- Rear half of the sliding cover of a pipette head. The front half meets it at the middle plane.
- Datum: pipette axis, y = 0 at the handle's foot.
- It slides 6 mm down over a fixed carrier: y -21 to -69.7, 84.4 mm wide at the top, 82 mm at the foot, 5.7 mm deep behind the plane. The carrier's foot must also stop it on the way up.
- Eight cylinders run down from the carrier's foot, through the case and the bar: 7.3 mm across, centred on the middle plane, 9 mm apart, the outer two at x ±31.5. The case must slide past them.
- A sleeve drives it with up to 35 N and turns in it: neck 18.6 mm across, y -11 to -12.9, between wider shoulders.
- It carries the bar that strips the tips: 76 x 10.6 mm, leaving at the foot, with a rim 56 mm long, 13.2 mm deep overall, y -75.5 to -76.9. Tips push the bar up with 22 N.
- At most 110 mm wide.
- Autoclaved at 121 °C, wiped with ethanol.
- 10,000 a year.

Steam, alcohol and sliding all point to polypropylene, moulded with a 1.6 mm wall. The case tapers from just under 100 mm at the top, where screw bosses need room beside the carrier, to about 83 mm at the foot.

Four screws from behind close it, so the front stays clean. The upper bosses stand beside the carrier with 0.45 mm of room, so the case still slides if it shrinks. The lower two sit right under the carrier's foot, and are the upward stop. They pass the outer cylinders with only 0.3 mm of room, so a case that shrinks touches there first, at 0.8%. Each boss is 5.7 mm across, for a 3.5 mm counterbore, and webs tie it to the side wall.

Two runners, 38 mm long, guide the case along the carrier's back with 0.15 mm of play. At the foot, the bar's rim lies between one long rib above, which takes its half of the 22 N, and four short ones below, with 0.1 mm of play each way. The top wall has an 18.8 mm half-round opening for the sleeve's neck. A lip 1.2 mm high along both sides lines up the seam.

The model, in FreeCAD:

```python
"""Case back."""

import math

import FreeCAD as App
import Part
from FreeCAD import Vector

DRAFT, PLAY, LIP = 0.6, 0.1, 1.2
CLEAR_D = 2
COUNTERBORE_D = 3.5
SEAT_BOSS_D = 5.7
CASE_SEAT = 2
SHAFT_X = 38.3
CARRIER_FOOT = -69.7
CARRIER_DEPTH = 5.7
CASE_TOP, CASE_FOOT, CASE_WALL = -11, -80, 1.6
CASE_SIDE = [(49.8, -14.5), (47.6, -46), (41.6, -78.5)]
CASE_LEAN = [(0, 0), (7, 1), (14, 3)]  # height, and how far the side leans in there
CASE_DEPTH, CROWN_R, CROWN_TILT = 12.8, 400, 2.5
SHIELD, SHIELD_BLEND = [(-9, 30, 0.6), (-27, 30, 0.6), (-43, 27.5, 0.6), (-56, 22.5, 0.45), (-68, 15, 0.15), (-82, 10, 0)], 8  # y, half width, height
CASE_SCREWS = [(side * x, y) for x, y in ((45.5, -21), (SHAFT_X, CARRIER_FOOT - SEAT_BOSS_D / 2)) for side in (-1, 1)]
SLEEVE_NECK_D = 18.6
BAR_HALF = 38
BAR_DEPTH = 5.3
BAR_ARCH = 1
BAR_RIM = (-76.9, -75.5)

SLOPE = math.tan(math.radians(DRAFT))


def span(u0, u1, v0, v1, z, height):
    """A rib on a rectangle given by its edges, widening with the draft as it rises from z."""
    wires = []
    for grow, level in ((0, z), (height * SLOPE, z + height)):
        a, b, c, d = u0 - grow, u1 + grow, v0 - grow, v1 + grow
        wires.append(Part.makePolygon([Vector(a, c, level), Vector(b, c, level), Vector(b, d, level),
                                       Vector(a, d, level), Vector(a, c, level)]))
    return Part.makeLoft(wires, True, True)


def screw_holes(places, seat):
    """Clearance holes from the parting plane, and counterbores from the seat."""
    holes = []
    for x, y in places:
        holes.append(Part.makeCone(CLEAR_D / 2, CLEAR_D / 2 - (seat + 1) * SLOPE, seat + 1, Vector(x, y, -1)))
        holes.append(Part.makeCone(COUNTERBORE_D / 2, COUNTERBORE_D / 2 + 15 * SLOPE, 15, Vector(x, y, seat)))
    return holes


def corner(one, two, near, radius):
    """Start, middle and end of the arc that rounds the corner of two circles near a point."""
    reach_one, reach_two = one.Radius - radius, two.Radius - radius
    apart = two.Center - one.Center
    distance = apart.Length
    along = (reach_one ** 2 - reach_two ** 2 + distance ** 2) / (2 * distance)
    off = math.sqrt(reach_one ** 2 - along ** 2)
    apart.normalize()
    square = Vector(-apart.y, apart.x, 0)
    centres = [one.Center + apart * along + square * (sign * off) for sign in (-1, 1)]
    centre = min(centres, key=lambda p: (p - near).Length)
    to_one = (centre - one.Center).normalize()
    to_two = (centre - two.Center).normalize()
    to_middle = (to_one + to_two).normalize()
    return centre + to_one * radius, centre + to_middle * radius, centre + to_two * radius


def case_outline(inset, z=0, lean=0):
    end = inset + z * math.tan(math.radians(1))
    (x0, y0), (x1, y1), (x2, y2) = CASE_SIDE
    top = Vector(x0 - inset - lean, y0 - end, z)
    waist = Vector(x1 - inset - lean, y1, z)
    foot = Vector(x2 - inset - lean + 0.25 * end, y2 + end, z)
    head, tail = Vector(0, CASE_TOP - end, z), Vector(0, CASE_FOOT + end, z)

    def across(p):
        return Vector(-p.x, p.y, p.z)

    head_circle = Part.Circle(across(top), head, top)
    side_circle = Part.Circle(top, waist, foot)
    tail_circle = Part.Circle(foot, tail, across(foot))
    upper = corner(head_circle, side_circle, top, 2.6 - inset)
    lower = corner(side_circle, tail_circle, foot, 2.6 - inset)
    right = [upper, (upper[2], waist, lower[0]), lower]
    left = [(across(c), across(b), across(a)) for a, b, c in reversed(right)]
    arcs = right + [(lower[2], tail, across(lower[2]))] + left + [(across(upper[0]), head, upper[0])]
    return Part.Wire([Part.Arc(*points).toShape() for points in arcs])


def crown(inset):
    """All that lies under the case's face, which is arched across and swells into a shield."""
    rows = []
    for y, half, height in SHIELD:
        top = CASE_DEPTH - inset + (y - CASE_TOP) * math.tan(math.radians(CROWN_TILT))
        side = [(0, 1)]
        side += [(k / 4 * (half - SHIELD_BLEND / 2), 1) for k in range(1, 5)]
        side += [(half, 0.5)]
        side += [(half + SHIELD_BLEND / 2 + k / 4 * (48 - half), 0) for k in range(5)]
        points = [Vector(x, y, top - x * x / (2 * CROWN_R) + share * height) for x, share in side]
        points = [Vector(-p.x, p.y, p.z) for p in points[:0:-1]] + points
        curve = Part.BSplineCurve()
        curve.interpolate(Points=points, Parameters=[float(k) for k in range(len(points))])
        rows.append(Part.Wire([curve.toShape()]))
    return Part.makeLoft(rows, False, False, False, 8).Faces[0].extrude(Vector(0, 0, -20))


def case_body(inset=0):
    """Half of the crowned case, solid; with inset, the room in it."""
    sides = Part.makeLoft([case_outline(inset, z, lean) for z, lean in CASE_LEAN], True, False, False, 8)
    body = sides.common(crown(inset)).Solids[0]
    face = max(body.Faces, key=lambda f: f.CenterOfMass.z)
    return body.makeFillet(2.1 - inset, face.Edges)


def ejector_bar(y0, y1, inset=0):
    """The ejector bar from y0 to y1; its ends are arched like the case's sides."""
    half, depth = BAR_HALF - inset, BAR_DEPTH - inset
    a, b = Vector(half - BAR_ARCH, y0, -depth), Vector(half - BAR_ARCH, y0, depth)
    c, d = Vector(BAR_ARCH - half, y0, depth), Vector(BAR_ARCH - half, y0, -depth)
    section = Part.Wire([
        Part.Arc(a, Vector(half, y0, 0), b).toShape(),
        Part.LineSegment(b, c).toShape(),
        Part.Arc(c, Vector(-half, y0, 0), d).toShape(),
        Part.LineSegment(d, a).toShape(),
    ])
    bar = Part.Face(section).extrude(Vector(0, y1 - y0, 0))
    corners = [e for e in bar.Edges if e.BoundBox.YLength > (y1 - y0) / 2]
    return bar.makeFillet(1.2 - inset / 2, corners)


def case_openings():
    """For the neck sleeve and the ejector bar."""
    neck = Part.makeCylinder(SLEEVE_NECK_D / 2 + PLAY, 6, Vector(0, CASE_TOP - 4, 0), Vector(0, 1, 0))
    return [neck, ejector_bar(CASE_FOOT - 1, BAR_RIM[0] + 0.5, -PLAY)]


ribs = []
for x, y in CASE_SCREWS:
    boss = Part.makeCone(SEAT_BOSS_D / 2, SEAT_BOSS_D / 2 + CASE_DEPTH * SLOPE, CASE_DEPTH, Vector(x, y, 0))
    # the cone's seam is turned outwards, into the web
    ribs.append(boss.rotated(Vector(x, y, 0), Vector(0, 0, 1), 0 if x > 0 else 180))
    # webs tie the bosses to the side walls
    ribs.append(span(min(x, 1.2 * x), max(x, 1.2 * x), y - 0.5, y + 0.5, 0, CASE_DEPTH))
for x in (-24, 24):  # runners on the carrier
    ribs.append(span(x - 0.5, x + 0.5, -61, -23, CARRIER_DEPTH + 0.15, 8))
# the bar's rim lies between a long rib and four short ones
ribs.append(span(-28, 28, BAR_RIM[1] + PLAY, BAR_RIM[1] + 1.2, BAR_DEPTH - 1, 8))
for x in (-27, -9, 9, 27):
    ribs.append(span(x - 0.5, x + 0.5, CASE_FOOT, BAR_RIM[0] - PLAY, BAR_DEPTH, 8))
inside = ribs[0].multiFuse(ribs[1:]).common(case_body(CASE_WALL / 2))

# the back's lip enters a rebate in the front
lip = Part.Face(case_outline(0.85)).extrude(Vector(0, 0, -LIP))
lip = lip.cut(Part.Face(case_outline(CASE_WALL)).extrude(Vector(0, 0, -LIP)))
lip = lip.common(Part.makeBox(110, 37, LIP, Vector(-55, -63, -LIP)))

part = case_body().cut(case_body(CASE_WALL))
part = part.multiFuse([inside, lip])
part = part.cut(case_openings())
part = part.cut(screw_holes(CASE_SCREWS, CASE_SEAT))

result = part.removeSplitter()
Part.show(result)
```
